A carriage block runs on recirculating balls in a U-shaped rail. A piece on each end of the block must turn the balls round and spread grease. Datum: screw axis and block end.

- 5 mm balls run in rows 30 mm to each side, 6.5 and 14.5 below. They return through 5.5 mm holes at 21.5. Speed 0.5 m/s.
- Separate half-round inner guides, radius 2.4, length 6.8, must be held.
- Rail channel: 62 wide, floor 21 below.
- A wiper lies on the outer face, 10 mm out.
- Two 6 mm posts, 23.5 to each side and 6 above, with 9 mm heads, hold the piece; their heads reach 1.1 mm into it.
- The 15 mm screw passes through. The block's bore round it is 18 mm at the end with the grease fitting; at the other end it is 30 mm, with a ring nut 1 mm down in it.
- The block's end is 58 wide, from 20 below to 14 above; its middle 24 mm rise to 17.5 above.
- An M6 grease fitting, 17 above, sits in one of the two pieces and feeds all its turns and a hole in the block 13.7 above. The other piece's port is plugged.
- A 1 mm wire per row, which lies in the root of the rail's groove at 33.1, crosses the outer face and hooks in at 19.6, 3.3 deep.
- 1,000 a year.

Curved ball tunnels and a grease chamber in one small piece call for moulding. Acetal slides well on steel balls and stands grease.

All the tunnels open on the block's side, so one core forms them. Each is 5.5 mm wide and turns at 4.25 mm radius, half the distance from a row to its return hole. The inner guides wedge in pockets 0.06 mm shorter than they are. Outside, a 4.4 mm nose reaches into each rail groove and lifts the balls out.

At the end with the fitting, the grease chamber is closed by the block. A collar keeps it from the screw, and grooves 1.2 x 0.8 mm meter grease to the turns. At the other end the collar stands 1 mm clear of the ring nut, so grease pumped in there would run out along the screw and miss the turns. That port must stay plugged; the balls bring grease round from the first end. The M6 thread is in a brass insert, moulded in, because a steel fitting could strip a plastic thread.

The sides keep 0.3 mm from the channel walls. Pockets and pin holes even out the walls, to limit sink. Slots in the outer face sink the wires below the wiper, and deeper slots give their hooks a wall to catch.

CAD program (CadQuery, mm):

```python
"""End cap. Z = 0 lies on the block's end."""

import math
import cadquery as cq

METRIC = {2.5: (0.45, 2.9, 4.5, 2), 3: (0.5, 3.4, 5.5, 2.5), 4: (0.7, 4.5, 7, 3), 5: (0.8, 5.5, 8.5, 4), 6: (1, 6.6, 10, 5)}
DRAFT = 1  # degrees, on mouldings
CHANNEL_W = 62
ROW_Y = 30
ROWS_Z = (17.5, 25.5)
RETURN_Y, RETURN_D = 21.5, 5.5
TURN_R, TURN_Y = (ROW_Y - RETURN_Y) / 2, (ROW_Y + RETURN_Y) / 2
GUIDE_R, GUIDE_L, GUIDE_PLAY, GUIDE_NIP = 2.4, 6.8, 0.05, 0.06  # each guide wedges between the ends of its pocket
WIRE_D = 1
WIRE_Y = 33.1
HOOK_PLAY = 0.1
AXIS_Z = 32  # the screw's axis; this, ROWS_Z, BLOCK_BOTTOM and BLOCK_TOP are heights above the rail's underside
BLOCK_BOTTOM = 12
BLOCK_TOP = 46
RIDGE_W = 24
CAP_T, CAP_WALL, CAP_INSET, CAP_BORE, CAP_R = 10, 2.4, 0.3, 17, 4  # the inset is the gap to the channel's walls; the channel's floor lies 1.3 below the cap
POST_Y = 23.5
POST_Z = 6
POST_D = 6
POST_PLAY = 0.1
POST_HEAD_D = 9
POST_HEAD_T = 2
POST_NIP = 0.03
SCOOP_D, SCOOP_START = 4.4, 3.5  # the nose that lifts the balls out of the rail's groove
PORT_Z, PORT_D, PORT_BOSS_D, PORT_FLOOR = 17, 6, 13, 1  # M6 grease port above the screw, with room for a 15 coupler
INSERT_D, INSERT_L = 7, 7  # the port's knurled brass insert, moulded in
CHAMBER_TOP, PORT_WAY, METERING = 15.8, 2, (1.2, 0.8)  # grease ways: depth under the port; width and depth of those to the ball turns
CORING_D, CORING_DEPTH = 2, 2.1  # pockets and pin holes that keep the cap's walls even
HOOK_SLOT_Y, HOOK_SLOT = 19, (14, 2.4)  # a deeper slot in each pocket, clear of the ball turns; the retainers hook behind its outer wall
HOOK_Y, LEG_SLOT = HOOK_SLOT_Y + (HOOK_SLOT[1] - WIRE_D) / 2 - HOOK_PLAY, (WIRE_D + 0.2, 1.8)  # width and depth of the slots for their legs
CORING_PINS, POST_CORING = [(18.2, -17.5), (HOOK_SLOT_Y, -10.5), (12, 13.5)], (9, 7.4, 6.5)  # from outside; from inside, round each post, and their depth
WIPER_T = 0.9
SIDES = (-1, 1)
POSTS = [(s * POST_Y, POST_Z) for s in SIDES]
ROWS = [(s, z - AXIS_Z) for s in SIDES for z in ROWS_Z]


def both_halves(half):
    return half + [(-u, v) for u, v in reversed(half)]


def core_d(d):
    return round(d - METRIC[d][0], 2)


def at_points(shape, points, z=0):
    """Copies of a shape at points on the plane at height z."""
    return cq.Workplane("XY", origin=(0, 0, z)).pushPoints(points).eachpoint(lambda loc: shape.moved(loc), True)


def cap_turns():
    """The room that the four ball turns and their guides take from the cap."""
    r, guide_r, guide_end = RETURN_D / 2, GUIDE_R + GUIDE_PLAY, (GUIDE_L - GUIDE_NIP) / 2
    turn = (
        cq.Workplane("YZ")
        .moveTo(-guide_end, 0)
        .lineTo(-guide_end, -guide_r)
        .lineTo(-r, -guide_r)
        .lineTo(-r, -TURN_R)
        .threePointArc((0, -TURN_R - r), (r, -TURN_R))
        .lineTo(r, -guide_r)
        .lineTo(guide_end, -guide_r)
        .lineTo(guide_end, 0)
        .close()
        .revolve(360, (0, 0), (1, 0))
    )
    return at_points(turn.val(), [(s * TURN_Y, y) for s, y in ROWS])


def cap_chamber():
    """The grease chamber. At the end with the grease fitting the block closes it and a collar keeps it from the screw; there it feeds the block's drilling and, by narrow grooves, the ball turns."""
    bottom, top = BLOCK_BOTTOM + CAP_INSET + CAP_WALL - AXIS_Z, BLOCK_TOP - CAP_INSET - CAP_WALL - AXIS_Z
    half, ridge = RETURN_Y - RETURN_D / 2 - CAP_WALL, RIDGE_W / 2 - CAP_WALL
    points = both_halves([(half, bottom), (half, top), (ridge, top), (ridge, CHAMBER_TOP)])
    outline = cq.Sketch().polygon(points + points[:1]).vertices().fillet(1.2).reset()
    flare = CAP_T * math.tan(math.radians(DRAFT))
    collar_r, boss_r = CAP_BORE / 2 + CAP_WALL, PORT_BOSS_D / 2 + 0.5
    grooves = (
        cq.Workplane("XY")
        .pushPoints([(s * (half + 1.5), y) for s, y in ROWS])
        .box(6, *METERING, centered=(True, True, False))
    )
    return (
        cq.Workplane("XY")
        .placeSketch(outline)
        .extrude(CAP_T - CAP_WALL, taper=DRAFT)
        .cut(cq.Solid.makeCone(collar_r, collar_r + flare, CAP_T))
        .cut(cq.Solid.makeCone(boss_r, boss_r + flare, CAP_T, cq.Vector(0, PORT_Z, PORT_WAY)))
        .union(grooves)
    )


def core_pins(d, depth, points):
    """Moulded holes from the outer face, d at their bottom."""
    flare = depth * math.tan(math.radians(0.6 * DRAFT))
    return at_points(cq.Solid.makeCone(d / 2, d / 2 + flare, depth), points, CAP_T - depth)


def cap_coring():
    """Pin holes in the inner face, round the posts."""
    wide, high, depth = POST_CORING
    pin = cq.Solid.makeCone(CORING_D / 2 + depth * math.tan(math.radians(DRAFT)), CORING_D / 2, depth)
    return at_points(
        pin,
        [(x + i * wide / 2, y + 0.6 + j * high / 2) for x, y in POSTS for i in SIDES for j in SIDES],
    )


half, bottom, top = CHANNEL_W / 2 - CAP_INSET, BLOCK_BOTTOM + CAP_INSET - AXIS_Z, BLOCK_TOP - CAP_INSET - AXIS_Z
between, tower = sum(ROWS_Z) / 2 - AXIS_Z, [(RIDGE_W / 2 + 4, top), (PORT_D / 2, PORT_Z + PORT_BOSS_D / 2)]
points = both_halves([(half, bottom), (half, top), *tower])
outline = (
    cq.Sketch()
    .polygon(points + points[:1])
    .vertices("not <Y")
    .fillet(CAP_R)
    .reset()
    .vertices("<Y")
    .fillet(1)
    .reset()
)
scoop = cq.Solid.makeCone(SCOOP_D / 2, SCOOP_D / 2 - 0.1, CAP_T - SCOOP_START)
cap = (
    cq.Workplane("XY")
    .placeSketch(outline)
    .extrude(CAP_T, taper=DRAFT / 2)
    .union(at_points(scoop, [(s * ROW_Y, y) for s, y in ROWS], SCOOP_START))
    .cut(cap_turns())
    .cut(cap_chamber())
    .cut(cap_coring())
)

pockets = (
    cq.Workplane("XY", origin=(0, 0, CAP_T - CORING_DEPTH))
    .pushPoints([(s * (RETURN_Y - 0.3), between) for s in SIDES])
    .rect(7, 15)
    .extrude(CORING_DEPTH)
    .edges("|Z")
    .fillet(1.2)
)
cap = (
    cap.cut(pockets)
    .copyWorkplane(cq.Workplane("XY", origin=(0, 0, CAP_T)))
    .pushPoints([(s * TURN_Y, y) for s in SIDES for y in (between, between + 6.5)])
    .slot2D(4, CORING_D)
    .cutBlind(-CORING_DEPTH)
    .copyWorkplane(cq.Workplane("XY", origin=(0, 0, CAP_T - CORING_DEPTH)))
    .pushPoints([(s * HOOK_SLOT_Y, between) for s in SIDES])
    .slot2D(*HOOK_SLOT, 90)
    .cutBlind(-CORING_DEPTH)
    .copyWorkplane(cq.Workplane("XY", origin=(0, 0, CAP_T)))
    .pushPoints([(s * POST_Y, -0.6) for s in SIDES])
    .slot2D(10, CORING_D)
    .cutBlind(CAP_WALL - CAP_T, taper=DRAFT)
)

cap = (
    cap.cut(core_pins(CAP_BORE, CAP_T, [(0, 0)]))
    .cut(core_pins(CORING_D, CAP_T - CAP_WALL, [(s * x, y) for x, y in CORING_PINS for s in SIDES]))
    .cut(core_pins(POST_D + POST_PLAY, CAP_T, POSTS))
    .pushPoints(POSTS)
    .circle((POST_HEAD_D + 0.4) / 2)
    .cutBlind(-(POST_HEAD_T - WIPER_T - POST_NIP))
    .pushPoints([(0, PORT_Z)])
    .circle(INSERT_D / 2)
    .cutBlind(-INSERT_L)
    .cut(core_pins(core_d(PORT_D), CAP_T - PORT_FLOOR, [(0, PORT_Z)]))
    .pushPoints([(s * (HOOK_Y + WIRE_Y) / 2, y) for s, y in ROWS])  # slots for the retainers' legs
    .rect(WIRE_Y - HOOK_Y, LEG_SLOT[0])
    .cutBlind(-LEG_SLOT[1])
)

result = cap
```
